The robot's turret turns on a vertical axis and must be caught if the controller fails. Please design the block on the base that catches it, 300 a year.

The base is cast iron and has a machined pocket centred 202 mm from the axis: 36.1 mm along the radius, 34.1 across, 5 mm corners, 20 deep. Its floor has two M8 threads, 18 deep, 8.5 mm either side of centre along the radius. The boss round the pocket ends 48 mm below the rim, with an earth stud and motor cables underneath. The turret's lug sweeps radii 176 to 197 mm, between 16 and 40 mm above the pocket's rim. First touch is on two bought polyurethane buffers, 20 mm across and 8 thick, on M4 studs 6 mm long; their faces must stand 25 mm either side of the centre line. The turret's rim turns at radius 176, so stay 5 mm off it. Allow for a sideways blow of 60 kN. Weld spatter lands here.

A 60 kN blow at buffer height is too much for screws. At 24 mm above the rim it makes 1,440 N m; two M8 screws only 17 mm from the block's edge would each see about 42 kN, beyond their proof load. So the pocket's walls must take the blow and the screws only hold the block down.

A pocket 20 mm deep is too shallow for that. The blow acts 34 mm above its mid-depth and tilts the block with 2,040 N m. On the 25 mm of flat between the corners, the pressure peaks at 60,000 / (25 × 20) + 6 × 2,040,000 / (25 × 20²), about 1,340 MPa; C45 yields at about 305. So the block's foot is 55 mm deep. The blow then acts 51.5 mm above mid-depth, and the peak is 60,000 / (25 × 55) + 6 × 3,090,000 / (25 × 55²), about 290 MPa, well short of what crushes cast iron.

I ask the base's designer to sink the pocket to 55 mm as well, with the same two threads in its new floor. The base's boss must reach 83 mm below the rim, to keep its 28 mm of iron under the pocket, and the earth stud and motor cables must move out of its way. The two pieces change together: in a 20 mm pocket this block would stand 35 mm too high. It takes M8 × 90 screws, which reach 11 mm into the threads.

The block is milled from C45 bar, 36 × 34 mm and 89 tall, with 55 mm in the pocket. The 5.5 mm corners clear the pocket's. At the rim the bending stress is about 220 MPa, and 10 mm further down it peaks at about 260, which C45 carries. The 34 mm width follows from the buffers: 25 less 8 on each side.

Each buffer's thread is 8 mm toward the axis from the block's centre and 24 mm up, so the buffer lies level with the block's inner face and top, in the lug's path. The screw heads are sunk 10 mm. Tumbled, then painted above the rim only: the pocket leaves 0.05 mm a side, no room for a coat of paint.

CAD program (CadQuery, mm):

```python
"""Stop block. The origin is at the middle of the pocket's mouth; x points away from the turret's axis, z up."""

from math import radians, tan
import cadquery as cq

STOP_L, STOP_W, STOP_H = 36, 34, 34
STOP_SOCKET = 55  # depth of the foot and of the base's pocket, whose walls take the blow's tilt
PITCH = {3: 0.5, 4: 0.7, 5: 0.8, 6: 1.0, 8: 1.25, 10: 1.5, 12: 1.75, 16: 2.0}
CLEAR = {3: 3.4, 4: 4.5, 5: 5.5, 6: 6.6, 8: 9, 10: 11, 12: 13.5}

STOP_SCREWS = [(-8.5, 0), (8.5, 0)]
BUFFER = (-8, 24)  # in the path of the turret's lug, which meets it at 168 degrees

block = (
    cq.Workplane("XY", origin=(0, 0, -STOP_SOCKET))
    .rect(STOP_L, STOP_W)
    .extrude(STOP_SOCKET + STOP_H)
    .edges("|Z")
    .fillet(5.5)
)

# screw holes and screw seats
block = (
    block.faces(">Z")
    .workplane(origin=(0, 0, STOP_H))
    .pushPoints(STOP_SCREWS)
    .cboreHole(CLEAR[8], 14, 10)
)

# buffer stud: an M4 thread over its tap drill, from either side
size, depth = 4, 7.5
core = (size - PITCH[size]) / 2
mouth = STOP_W / 2
floor = mouth - depth
deep = floor - 2 * PITCH[size]
stud = (
    cq.Workplane("XY", origin=(BUFFER[0], 0, BUFFER[1]))
    .polyline([
        (0, mouth),
        (size / 2, mouth),
        (size / 2, floor),
        (core, floor),
        (core, deep),
        (0, deep - core * tan(radians(20))),
    ])
    .close()
    .revolve(360, (0, 0), (0, 1))
)

result = block.cut(stud).cut(stud.mirror("XZ"))
```
